One idle wheel of a toy's rubber track needs an axle of its own. The wheel is fixed to the axle, and the axle turns in the plastic side frame.

Measure from the shoulder on the frame's inner side. The frame's bearing is a bore that runs from there 7.8 mm outward and narrows from 3.8 to 3.64 mm. The shoulder lies in a round recess 9 mm wide and 1.1 mm deep. The wheel's hub starts 8 mm out, and the track's centreline is 18.5 mm out. The hub's bore will be made to suit you; it can take an axle up to about 25 mm from the shoulder.

The track pulls the wheel with up to 20 N at its centreline, and sideways when the toy turns. The user backs the axle from inside while pressing the wheel on by hand. It must not rust in a playroom. Quantity: 30,000 a year.

The wheel overhangs its bearing by 18.5 − 7.8 = 10.7 mm, so 20 N bends the axle with 214 N mm. At 3.5 mm across, the stress is 214 / 4.2 = 51 MPa, which is little for steel and leaves the axle stiff. It also leaves 0.14 mm of play at the narrow end of the bore.

A head on the inner end keeps the axle from pulling out through the frame, so no clip is needed. It is 6 mm across and 1.2 thick: it covers the shoulder, fits the recess, and stands 0.1 mm out of it, which gives a thumb something to press on.

The shank is 20 mm long. Its last 5 mm are knurled to bite into the wheel's bore, behind a 0.3 mm chamfer that leads it in. The rest stays smooth, since it runs in plastic. The knurl goes in through the bearing, whose narrow end is 3.64 mm, so it may measure 3.6 mm at most over its crests when plated.

Head and shank come from wire in one blow. The axle is then knurled and nickel plated against rust.

The model, in build123d:

```python
"""Stub axle. Its tip, drawn smooth here, is knurled for the idle wheel."""

from build123d import *

LEAD_IN = 0.3
PIN = 3.5  # the shank's diameter
STUB_L, STUB_HEAD, STUB_HEAD_T = 20, 6, 1.2


def outline(points, radius=0):
    area = sum(a[0] * b[1] - a[1] * b[0] for a, b in zip(points, [*points[1:], points[0]]))
    with BuildSketch() as shape:
        Polygon(*(points if area > 0 else points[::-1]), align=None)
        if radius:
            fillet(shape.vertices(), radius)
    return shape.sketch


def lathe(profile, centre=(0, 0), mode=Mode.ADD):
    """Revolves an outline of (radius, z) about an upright axis."""
    plane = Plane((*centre, 0), x_dir=(1, 0, 0), z_dir=(0, -1, 0))
    revolve(plane * outline(profile), Axis((*centre, 0), (0, 0, 1)), mode=mode)


STUB_PROFILE = [(0, -STUB_HEAD_T), (STUB_HEAD / 2 - LEAD_IN, -STUB_HEAD_T), (STUB_HEAD / 2, LEAD_IN - STUB_HEAD_T), (STUB_HEAD / 2, 0), (PIN / 2, 0), (PIN / 2, STUB_L - LEAD_IN), (PIN / 2 - LEAD_IN, STUB_L), (0, STUB_L)]

with BuildPart() as axle:
    lathe(STUB_PROFILE)

result = axle.part
```
